- Carries an upright air cylinder and the feet of two guide rods inside a lifting column.
- Datum: the cylinder's axis at its foot; y points outward.
- The cylinder is 220 mm square, with four M16 threads on a 175 mm square.
- Guide rods of 50 mm stand at x = ±160 mm and end in M20 × 2 studs, 24 mm long. They must stand parallel.
- Two upright walls, 15 mm thick, support it at x = ±185 to ±200 mm, from y = −110 to 170 mm; their height can be cut to suit.
- Chains rise at x = ±150 to ±170 mm, from y = 60 mm outward. Sprockets turn 30 mm below the datum, at x = ±115 to ±170 mm; from the inner ones, chains run inward under the shelf at that height.
- Load: 25 kN down from the cylinder; up to 21 kN up from each rod.
- 120 a year.

Thickness is settled between the load and the sprockets. Taken at the bolts, 12.5 kN a side acts 105 mm from the wall's middle. A 25 mm plate of S235, with the bolt holes deducted, then sees about 67 MPa, and 5 mm remains over the sprockets. It also gives the M20 studs their full length of thread, so the rods need no nuts below.

The outline is laser cut. It spans 400 mm over both walls but stops at y = 52 mm, 8 mm short of the chains. Between them a tongue 260 mm wide runs on to y = 115 mm, under the whole cylinder.

The holes are drilled after the shelf is welded in. Weld shrinkage would otherwise move the rods out of parallel, and their bushes would bind. Drilling alone does not square them, though. Each rod stands on the shoulder above its stud, and a face that welding has tilted by 0.1 mm across 50 mm leans it 2 mm in a metre. So each shoulder has a seat, 54 mm across and at most 0.5 mm deep, faced in the same setting as the holes. At least 24.5 mm of plate remains under it for the 24 mm stud.

The model, in CadQuery:

```python
"""Cylinder shelf. Its underside lies on z = 0; the brief's datum is on its top, at z = 25."""

import cadquery as cq

CLEAR = {3: 3.4, 4: 4.5, 5: 5.5, 6: 6.6, 8: 9, 10: 11, 12: 13.5, 16: 17.5}
SHELF_T = 25
CYLINDER_SQUARE = 220
CYLINDER_BOLTS = 175
ROD_X = 160
ROD_FOOT_THREAD = 20
ROD_SEAT = (54, 0.5)  # across, deep; faced after welding, in the same setting as the holes
HEAD_Y = (-90, 52)
AXLE_X = 185
BOX_SIDE_T = 15


def mirrored(half):
    return [*half, *((-x, y) for x, y in reversed(half))]


wide, half = AXLE_X + BOX_SIDE_T, CYLINDER_SQUARE / 2
result = (
    cq.Workplane("XY")
    .polyline(mirrored([(wide, -half), (wide, HEAD_Y[1]), (half + 20, HEAD_Y[1]), (half + 20, half + 5)]))
    .close()
    .extrude(SHELF_T)
    .edges("|Z")
    .fillet(5)
    .faces(">Z")
    .workplane(origin=(0, 0, SHELF_T))
    .rarray(CYLINDER_BOLTS, CYLINDER_BOLTS, 2, 2)
    .hole(CLEAR[16])
    .faces(">Z")
    .workplane(origin=(0, 0, SHELF_T))
    .pushPoints([(-ROD_X, 0), (ROD_X, 0)])
    .cboreHole(ROD_FOOT_THREAD, *ROD_SEAT)
)
```
